- Anchors the torque arm of an axle-mounted gearmotor to the side of a cart's long beam.
- Datum: the beam's vertical inner face, 80 mm high, on a wall 12 mm thick. The anchor point is near mid-height.
- The arm ends in a rubber bush with a steel inner sleeve, 28 mm across and 48 mm long. The sleeve's near end is 26 mm from the datum, and its axis is square to the face.
- An M16 x 70 bolt with a 3 mm washer clamps the sleeve from the far side. There is no access inside the beam.
- Load: 2.3 kN across the bolt at peak torque, reversing, at the sleeve's middle, 50 mm from the datum.
- The beam is a weldment, true to ±3 mm.
- 40 a year; dusty hall.

With no way to hold a nut, the thread must be in the anchor. I turn a boss from S235 bar, face it to fill the gap, nominally 26 mm, and weld it to the beam.

The load makes 2.3 kN × 50 mm = 115 N m at the weld. A 45 mm boss with a 16 mm hole has a section modulus of about 8,800 mm³, so it sees 13 MPa. The diameter also gives the 28 mm sleeve a full seat and the weld a long ring.

The M16 hole is drilled and tapped after welding, in a jig set from the axle's own seats, so that the beam's error in height or lengthwise doesn't preload the bush. The beam closes the hole's far end, so the drill's point runs 8 mm into the 12 mm wall to give the tap room. The bolt engages 19 mm of thread. The free end has a 1 mm chamfer.

The jig can't mend the gap, which the beam's error makes anything from 23 to 29 mm. A boss fixed at 26 mm could miss the sleeve's end by 3 mm either way, and the bolt would then strain the bush along its axis. So the blank is 30 mm long, and before welding its weld end is faced to the gap measured from the jig on each cart. The program shows the boss at the nominal 26 mm. At 29 mm it sees 14 MPa, and at 23 mm it still takes the bolt's 19 mm of thread.

The part in FreeCAD (millimetres):

```python
"""Torque boss. z = 0 is its free end, against the sleeve; the beam's face is at z = -26,
the nominal gap. The blank is 30 long; its weld end is faced to the gap measured on each cart, 23 to 29.
Drilled and tapped after welding, in a jig set from the axle's seats."""

import FreeCAD as App
import Part
from FreeCAD import Vector

BEAM_IN = 355
LEAD_IN = 1
DRIVE_X = 165
CASE_W = 134
ARM_T = 12
ARM_BUSH_L = 48
TORQUE_BOLT = 16
TORQUE_BOSS_D = 45
TORQUE_BOSS_L = BEAM_IN - (DRIVE_X + CASE_W + (ARM_T + ARM_BUSH_L) / 2)


def rims(part, d, z):
    """The round edges of that diameter at that height."""
    return [e for e in part.Edges if isinstance(e.Curve, Part.Circle) and abs(2 * e.Curve.Radius - d) < 0.01 and abs(e.Curve.Center.z - z) < 0.01]


boss = Part.makeCylinder(TORQUE_BOSS_D / 2, TORQUE_BOSS_L, Vector(0, 0, -TORQUE_BOSS_L))
boss = boss.cut(Part.makeCylinder(TORQUE_BOLT / 2, TORQUE_BOSS_L + 2, Vector(0, 0, -TORQUE_BOSS_L - 1)))  # M16
boss = boss.makeChamfer(LEAD_IN, rims(boss, TORQUE_BOSS_D, 0))

result = boss
Part.show(result)
```
